A bench arm has a 10 mm polyurethane rod as its spine and is bent by three cords. This part holds the rod upright on a tabletop. Heights are from the table's top.

- Table: 5 mm thick, with a 14 mm centre hole and three 3.4 mm holes at radius 11, at 60°, 180° and 300°, open from below.
- Below the table, cord guides leave a circle of 18 mm free round the centre.
- Cords pass at radius 12, at 0°, 120° and 240°, in loose plastic tubes 3 mm across and 12 mm long. The tubes' lower ends rest at -9 mm; this part must keep them from riding up, without clamping them.
- The rod brings 0.17 N m of bending and up to 180 N of thrust. It must not turn or lift out.
- A braided sleeve, about 30 mm inside, has to be tied on here.
- Keep it low, so that the rod bends from close to the table. 3 a year.

The conflict is between a low hub and a firm grip on the rod. I sink the socket through the table: the flange is only 5 mm high, yet the rod stands 14 mm deep. The 0.17 N m then presses on the socket's ends with about 170 / (2/3 x 14) = 18 N; in a 5 mm deep socket it would be 51 N. The socket's 2 mm floor takes the thrust.

Turned 6061-T6 gives a spigot of 13.95 mm, in line with the 10.1 mm socket. Three M3 threads take screws from below. A 2 mm cross hole at the flange's mid-height is for a pin that keeps the rod from turning or lifting.

Each tube enters a 3.2 mm seat, 3.7 mm deep, under a 2.4 mm lip it cannot pass. That leaves it 0.7 mm of end play. The rim is 30 mm across, with a groove 2.5 mm wide and 0.6 mm deep into which twine draws the braid.

CAD program (build123d, mm):

```python
"""Root hub. Stands on the plate at z = 0, with the spine's socket down its pilot"""

import math
from build123d import *

DISC_D = 30
SPINE_SEAT, ROOT_DEPTH, LEAD_IN = 10.1, 14, 0.6  # the socket's bore, and how deep the rod stands in it
CROSS_PIN_D = 2
TENDONS = {"A": 0, "B": 120, "C": 240}
TENDON_R = 12
HUB_T, HUB_SCREW_R, PILOT_D, PILOT_PLAY, PILOT_L = 5, 11, 14, 0.05, 11
LASHING_W = 2.5
LASHING_DEPTH = 0.6
LINER_SEAT, LINER_SEAT_L, LINER_LIP, DRILL_POINT = 3.2, 3.7, 2.4, 118  # the liner, a cord's plastic tube, passes the plate, shut in between hub and cord guide
UP = (Align.CENTER, Align.CENTER, Align.MIN)


def polar(r, angle, z=0):
    return Vector(r * math.cos(math.radians(angle)), r * math.sin(math.radians(angle)), z)


TENDON_SPOTS = [tuple(polar(TENDON_R, a))[:2] for a in TENDONS.values()]
HUB_SPOTS = [tuple(polar(HUB_SCREW_R, a + 60))[:2] for a in TENDONS.values()]

pilot, rim, seat, floor = (PILOT_D - PILOT_PLAY) / 2, DISC_D / 2, SPINE_SEAT / 2, HUB_T - ROOT_DEPTH
cone = (LINER_SEAT - LINER_LIP) / 2 / math.tan(math.radians(DRILL_POINT / 2))
with BuildPart() as hub:
    with BuildSketch(Plane.XZ):
        Polygon((0, -PILOT_L), (pilot - LEAD_IN, -PILOT_L), (pilot, LEAD_IN - PILOT_L), (pilot, 0), (rim, 0), (rim, HUB_T - LEAD_IN),
                (rim - LEAD_IN, HUB_T), (seat + LEAD_IN, HUB_T), (seat, HUB_T - LEAD_IN), (seat, floor), (0, floor), align=None)
        with Locations((rim, HUB_T / 2)):
            Rectangle(2 * LASHING_DEPTH, LASHING_W, mode=Mode.SUBTRACT)
    revolve(axis=Axis.Z)
    with Locations(HUB_SPOTS):
        Hole(3 / 2)  # M3
    with Locations(TENDON_SPOTS):
        Hole(LINER_LIP / 2)
        Cylinder(LINER_SEAT / 2, LINER_SEAT_L, align=UP, mode=Mode.SUBTRACT)
        with Locations((0, 0, LINER_SEAT_L)):
            Cone(LINER_SEAT / 2, LINER_LIP / 2, cone, align=UP, mode=Mode.SUBTRACT)
    with Locations(Pos(0, 0, HUB_T / 2) * Rot(90, 0, 0)):
        Hole(CROSS_PIN_D / 2)

result = hub.part
```
